Design the lower rail that keeps walls and sleeves away from the two propellers on one side of an indoor trainer. People should see the blades through it.

- From the aircraft's centre: motor axes at (93, ±70.5); propellers 127 mm across, turning about 20 mm above this rail.
- It lies on the arms under the motors, which are 27.9 mm across and have four M3 screws on a 16 mm circle, set at 45° to arms that splay outward at 12° to straight across. Metal bushes of 4.5 mm outside diameter, 2 mm long, surround the screws.
- Spacers, 6 mm across with M3 threads, carry an upper rail at (44.6, ±122.4), (141.4, ±122.4) and (141.4, ±18.6).
- Body posts, also M3, at (22.5, -80) and (22.5, 87).
- A wall bump puts 30 N sideways on one spacer, shared with the upper rail. The blades clear the spacers by 4.5 mm.
- The other side of the aircraft needs its opposite hand. 400 a year in all.

Clear and tough means polycarbonate. I laser-cut it from 2 mm sheet; the cut edges turn amber. A flat piece can be turned over, so one shape serves both sides.

A 10 mm band follows a 71 mm radius round each motor, and a 28 mm radius waist joins the two rings. The waist hangs free for only 37 mm between its spacers, the outer arcs for over 100 mm. A straight bar through each motor ties two opposite spacers to a 30 mm pad under the motor. The pad's screw holes are 4.7 mm and clear the bushes, so no plastic carries the screws' preload while the sheet is no thicker than the bushes are long. Sheet sold as 2 mm can be 0.1 mm over: measure it, and fit bushes to match.

The bump is the weak point. If one bar took all 30 N across its end, it would bend 30 x 56³ / (3 x 2,300 x 167) = 4.6 mm, but that moves the spacer round the blades, not into them. The outer corner spacers, at (141.4, ±122.4), have no bar. Pushed straight toward the motor, one passes 15 N through the band to each end of the bar, which bends 2.3 mm. The band, as an arch on those ends, gives 0.019 x 30 x 71³ / (2,300 x 167) = 0.5 mm more. That is 2.8 of the 4.5 mm blade gap at this rail. The upper rail shares the load, but it has no bars and gives more under the same push, and the blades turn nearer to it. The rest of the gap is not safe, so this guard is for slow touches.

The model, in OpenSCAD:

```openscad
// Lower guard. The right-hand one, seen from the front, which faces -y; turned over it is the left-hand one.

$fn = 96;
eps = 0.01;

PLATE_T = 2;  // sheet
MOTOR_X = 93;
MOTOR_Y = 70.5;
SWEEP = 12;  // of the arms, from straight across
M3_FREE = 3.4;
MOTOR_HOLES = 16;  // the "16 x 16" mount of 22 mm racing motors: four M3 on a circle of this diameter
SHAFT_RELIEF = 7;
BUSH_D = 4.5;
BUSH_PLAY = 0.2;
POST_X = 22.5;
POST_Y = [-80, 0, 87];
GUARD_R = 71;  // centre line
BAND_W = 10;   // width
WAIST_R = 28;
SPACER_ANGLE = 47;
GUARD_PAD_D = 30;

REAR_AXIS = [MOTOR_X, MOTOR_Y];
FRONT_AXIS = [MOTOR_X, -MOTOR_Y];

function polar(centre, radius, angle) = centre + radius * [cos(angle), sin(angle)];

// Points from one angle towards another, about one per degree, without the last.
function arc(centre, radius, from, to) =
    let (n = ceil(abs(to - from)))
    [for (k = [0 : n - 1]) polar(centre, radius, from + (to - from) * k / n)];

RIGHT_SPACERS = [
    for (way = [1, -1], angle = [180 - SPACER_ANGLE, SPACER_ANGLE, -SPACER_ANGLE])
        polar([MOTOR_X, way * MOTOR_Y], GUARD_R, way * angle)
];
MOTOR_SCREWS = [for (k = [0 : 3]) polar([0, 0], MOTOR_HOLES / 2, 45 + 90 * k)];

// The right-hand band: from the rear post round both rotors, through the waist, to the front post.
module guard_band() {
    waist = [MOTOR_X + sqrt(pow(GUARD_R + WAIST_R, 2) - pow(MOTOR_Y, 2)), 0];
    meet = atan2(MOTOR_Y, waist[0] - MOTOR_X);
    rear = atan2(POST_Y[2] - MOTOR_Y, POST_X - MOTOR_X);
    front = atan2(POST_Y[0] + MOTOR_Y, POST_X - MOTOR_X);
    out = BAND_W / 2;

    polygon(concat(
        // outer edge, rear to front
        arc(REAR_AXIS, GUARD_R + out, rear, -meet),
        arc(waist, WAIST_R - out, 180 - meet, 180 + meet),
        arc(FRONT_AXIS, GUARD_R + out, meet, front),
        arc(polar(FRONT_AXIS, GUARD_R, front), out, front, front - 180),
        // inner edge, front to rear
        arc(FRONT_AXIS, GUARD_R - out, front, meet),
        arc(waist, WAIST_R + out, 180 + meet, 180 - meet),
        arc(REAR_AXIS, GUARD_R - out, -meet, rear),
        arc(polar(REAR_AXIS, GUARD_R, rear), out, rear + 180, rear)
    ));
}

module plan() {
    guard_band();
    for (way = [1, -1])
        translate([MOTOR_X, way * MOTOR_Y]) {
            rotate(-way * SPACER_ANGLE)
                square([2 * GUARD_R, BAND_W], center = true);
            circle(d = GUARD_PAD_D);
        }
}

module hole(d) {
    translate([0, 0, -eps])
        cylinder(d = d, h = PLATE_T + 2 * eps);
}

difference() {
    linear_extrude(PLATE_T)
        plan();

    // on each motor's axis, with x outward along its arm
    for (way = [1, -1])
        translate([MOTOR_X, way * MOTOR_Y, 0])
            rotate(way * SWEEP) {
                hole(SHAFT_RELIEF);
                for (p = MOTOR_SCREWS)
                    translate(p)
                        hole(BUSH_D + BUSH_PLAY);
            }

    for (p = concat(RIGHT_SPACERS, [[POST_X, POST_Y[0]], [POST_X, POST_Y[2]]]))
        translate(p)
            hole(M3_FREE);
}
```
